- Keeps the balls of a microscope's objective turret evenly spaced, so that the turret neither tilts nor clicks as it turns by hand.
- Balls: 36, of 3 mm, on a circle of 36.5 radius.
- They run in a pocket in the turret: flat floor (datum, z = 0) and an upright wall of 76 diameter. The balls touch both.
- From above, a fixed disc bears on them with a 45 degree cone. The disc's flat face is at z = 1.5 and reaches out to a radius of 34.4.
- The cage carries no load of its own; the balls take about 2 N each.
- Light grease, room temperature, slow turning.
- 2,000 a year.

With only spacing to do, the cage can be a flat ring. Acetal slides well on metal with little grease, and 1 mm sheet leaves 0.5 mm under the fixed disc. A laser cuts the ring and its pockets in one go, so no mould is needed.

The 36 pockets are 3.2 mm across, every 10 degrees, which gives each ball up to 0.4 mm of freedom at the cage's height and leaves 3.2 mm of material between neighbours.

The balls touch the pocket's wall at a radius of 38 mm, so there is no room for a closed rim outside them. The ring ends at 37.7 mm and its pockets break through the edge. Each mouth is only about 2.1 mm wide, so a 3 mm ball cannot slip out sideways. The inner edge is at 33.5 mm, leaving a continuous band 1.4 mm wide that holds the ring together.

CAD program (CadQuery, mm):

```python
"""Cage."""

import cadquery as cq

RACE_R = 36.5
BALL_D = 3
BALLS = 36

pockets = (
    cq.Workplane("XY")
    .polarArray(RACE_R, 0, 360, BALLS)
    .circle((BALL_D + 0.2) / 2)
    .extrude(1)
)

result = (
    cq.Workplane("XY")
    .circle(RACE_R + 1.2)
    .circle(RACE_R - 3)
    .extrude(1)
    .cut(pockets)
)
```
